This is the frame of a pool cleaner's filter, which the owner lifts out from above. Datum: the middle of the deck's opening, deck top z = 0, front at -y.

It hangs in an opening of 248 x 156 mm; the lid's liner closes at z 13. Four snap-in filter panels fill its sides: 199.6 x 163.6 mm front and rear, 107.6 x 163.6 mm left and right, centred at z -95. Their flanges bear inside and their barbs outside, 2.6 mm apart. A carrying handle turns on 4 mm pins at x ±122, y 0, z 7.

A door closes the bottom. It turns on 4 mm pins at y 73.7, z -181.5. Its soft seal has its top at z -192. Its lip surrounds the lower edge, and a springy tongue in front has a window 16.6 mm wide with its upper edge at z -179.

The water pushes outward with up to 6 kPa. 30,000 a year.

At 6 kPa each long panel pushes outward with 0.2 x 0.164 m x 6 kPa = 197 N, so this is a frame with four stiff corners rather than a box. It is 244 x 152 mm at the top, with 2.5 mm walls and windows 0.2 mm larger than the panels on each side. Corner posts 17 to 21 mm wide on each face remain.

The walls taper by 1.5 degrees. The lower end is therefore about 11 mm smaller than the top and finds the opening easily. A flange, 10 mm wide and 3 mm thick, rests on the deck, and with the rim above it stiffens the upper edge. The door's lip does that below. The lower edge presses 1.5 mm into the door's seal.

A barb in front takes the door's tongue, and two lugs at the rear take its pins. Both pairs of pin holes are moulded in.

It is ABS, with a core from above and a slide for each wall, which the windows need anyway.

CAD program (build123d, mm):

```python
"""Basket. The brief's datum, the middle of the deck's opening at the deck's top, lies at x = 0, y = 224, z = 249 here."""

import math
from build123d import *

WALL = 2.5  # walls of basket and door
HULL = 3  # thickness of the flange
DRAFT = 0.6
CORNER = WALL / 2
ROOT = 0.8
CLEAR = 4.6
PIN = 4
PIN_PLAY = 0.4
GRIP = 0.05  # interference of press fits, on the diameter
DECK_Z = 249
BASKET_HALF, BASKET_Y, BASKET_Z, BASKET_TAPER, BASKET_FLANGE = 122, (148, 300), (55.5, 261.5), 1.5, 10
BASKET_MID = sum(BASKET_Y) / 2
FILTER_Z = 154
FILTER_H = 164
FILTER_LONG = 200
FILTER_SHORT = 108
BAIL_Z = 256
DOOR_Y = 297.7
DOOR_Z = 67.5
EYE_R = 3.8
BASKET_PIN = 12
CATCH_Z = (60, 70, 84)
TAB_HALF = 8
TAB_HOLD = 1.6
DOOR_LIP = 63
DOOR_PLAY = 0.4
X, Y, Z = Vector(1, 0, 0), Vector(0, 1, 0), Vector(0, 0, 1)
SIDES = (1, -1)
FAR = 600


def tan(degrees):
    return math.tan(math.radians(degrees))


def block(x=(-FAR, FAR), y=(-FAR, FAR), z=(-FAR, FAR)):
    (x0, x1), (y0, y1), (z0, z1) = sorted(x), sorted(y), sorted(z)
    return Solid.make_box(x1 - x0, y1 - y0, z1 - z0, Plane((x0, y0, z0)))


def post(at, way, length, d, draft=DRAFT):
    """A round boss or core pin: d across at `at`, and growing along `way` by the draft."""
    plane = Plane(at, z_dir=way)
    return Solid.make_cone(d / 2, d / 2 + length * tan(draft), length, plane) if draft else Solid.make_cylinder(d / 2, length, plane)


def bore(at, way, length, d=CLEAR):
    return post(at, way, length, d, 0)


def outline(corners, inset=0.0, on=Plane.XY):
    """A closed outline through corners (u, v, radius), moved inward by inset."""
    spots = [Vector(c[0], c[1]) for c in corners]
    ring = list(zip(spots[-1:] + spots[:-1], spots, spots[1:] + spots[:1]))
    hand = math.copysign(1, sum(b.cross(c).Z for _, b, c in ring))
    ways = [((b - a).normalized(), (c - b).normalized()) for a, b, c in ring]
    ends, arcs = [], []
    for corner, spot, (come, go) in zip(corners, spots, ways):
        turn = math.atan2(come.cross(go).Z, come.dot(go))
        spot += Z.cross(come + go) * (hand * inset / (1 + come.dot(go)))
        r = max(corner[2] - inset * hand * math.copysign(1, turn), 0.6) if len(corner) > 2 and corner[2] else 0
        run = r * math.tan(abs(turn) / 2)
        ends.append((spot - come * run, spot + go * run))
        arcs.append([Edge.make_three_point_arc(ends[-1][0], spot + (go - come).normalized() * r * (1 / math.cos(turn / 2) - 1), ends[-1][1])] if r else [])
    return on * Wire([e for k, arc in enumerate(arcs) for e in (*arc, Edge.make_line(ends[k][1], ends[(k + 1) % len(ends)][0]))])


def oblong(half, y0, y1, r=0.0, x=0.0):
    return [(x + half, y0, r), (x + half, y1, r), (x - half, y1, r), (x - half, y0, r)]


def prism(corners, start, end, draft=0.0, inset=0.0, on=Plane.XY):
    """The outline drawn from start to end along the plane's normal, shrinking by the draft on its way."""
    first = outline(corners, inset, on.offset(start))
    if not draft:
        return Solid.extrude(Face(first), on.z_dir * (end - start))
    return Solid.make_loft([first, outline(corners, inset + abs(end - start) * tan(draft), on.offset(end))], True)


def corners(shape, hand, z=None):
    """The sharp inside (hand = -1) or outside (1) corners of a shape; with z, those that lie at that level."""
    sides = {}
    for face in shape.faces():
        for edge in face.edges():
            if z is None or all(abs((edge @ k).Z - z) < 0.01 for k in (0, 0.5, 1)):
                sides.setdefault(edge, []).append(face.normal_at(edge @ 0.5))
    return ShapeList(edge for edge, normals in sides.items() if len(normals) == 2 and hand * normals[0].cross(normals[1]).dot(edge % 0.5) > 0.4)


def inside_corners(part, z=None):
    return corners(part, -1, z)


def basket_plan():
    return oblong(BASKET_HALF, *BASKET_Y, 10)


def basket_form(inset=0.0):
    return prism(basket_plan(), BASKET_Z[1], BASKET_Z[0], BASKET_TAPER, inset)


def basket_lean(z):
    return (BASKET_Z[1] - z) * tan(BASKET_TAPER)


def basket_walls():
    """The outward way, the distance from the middle and the window's width of each wall."""
    return [(way, (BASKET_Y[1] - BASKET_MID), FILTER_LONG) for way in (-Y, Y)] + [(way, BASKET_HALF, FILTER_SHORT) for way in (X, -X)]


def filter_plane(way, reach):
    return Plane(Vector(0, BASKET_MID, FILTER_Z) + way * (reach - basket_lean(FILTER_Z)), Z.cross(way), way - Z * tan(BASKET_TAPER))


def window(way, reach, corners, depth=0.0):
    """Cut level through a leaning wall."""
    return prism(corners, -depth - WALL - 3, 3 - depth, on=Plane(filter_plane(way, reach).origin, Z.cross(way), way))


def basket_windows(way, reach, width):
    holes = [window(way, reach, oblong(width / 2, -FILTER_H / 2, FILTER_H / 2 + 0.05, 3))]
    if way.X:
        holes.append(bore((way.X * (reach - WALL - 0.7), BASKET_MID, BAIL_Z), way, 4, PIN + PIN_PLAY))
    return holes


def basket_front(z):
    return BASKET_Y[0] + basket_lean(z)


def catch_barb():
    """Stands in the window of the door's tongue; the water's pressure pushes it further in."""
    (low, top, _), out = CATCH_Z, DOOR_PLAY + TAB_HOLD
    side = [(basket_front(low + 1) + 1, low + 1), (basket_front(low + 1), low + 1), (basket_front(top) - out, top - 1), (basket_front(top) - out, top), (basket_front(top) + 1, top)]
    return prism(side, -TAB_HALF, TAB_HALF, on=Plane.YZ)


EYE_X = BASKET_HALF - basket_lean(DOOR_LIP)  # the basket's side, at the hinge of its door


def door_holes(d):
    return [bore((s * (EYE_X + DOOR_PLAY + WALL - BASKET_PIN - 0.5), DOOR_Y, DOOR_Z), X * s, 16, d) for s in SIDES]


def hinge_lugs():
    side = [(DOOR_Y - 8, DOOR_Z - EYE_R), (DOOR_Y + EYE_R, DOOR_Z - EYE_R, EYE_R - 0.1), (DOOR_Y + EYE_R, DOOR_Z + EYE_R, EYE_R - 0.1), (DOOR_Y - 8, DOOR_Z + EYE_R)]
    return [prism(side, s * (EYE_X - BASKET_PIN), s * (EYE_X - 0.3), on=Plane.YZ) for s in SIDES]


with BuildPart() as basket:
    add([basket_form() & block(z=(0, DECK_Z)), prism(basket_plan(), DECK_Z, DECK_Z + HULL, inset=-BASKET_FLANGE), prism(basket_plan(), DECK_Z + HULL, BASKET_Z[1], DRAFT)])
    fillet(inside_corners(basket.part, DECK_Z), CORNER)
    fillet(inside_corners(basket.part, DECK_Z + HULL), ROOT)  # inside the handle
    add([catch_barb(), *hinge_lugs()])
    add([basket_form(WALL), *door_holes(PIN - GRIP), *(hole for wall in basket_walls() for hole in basket_windows(*wall))], mode=Mode.SUBTRACT)

result = basket.part
```
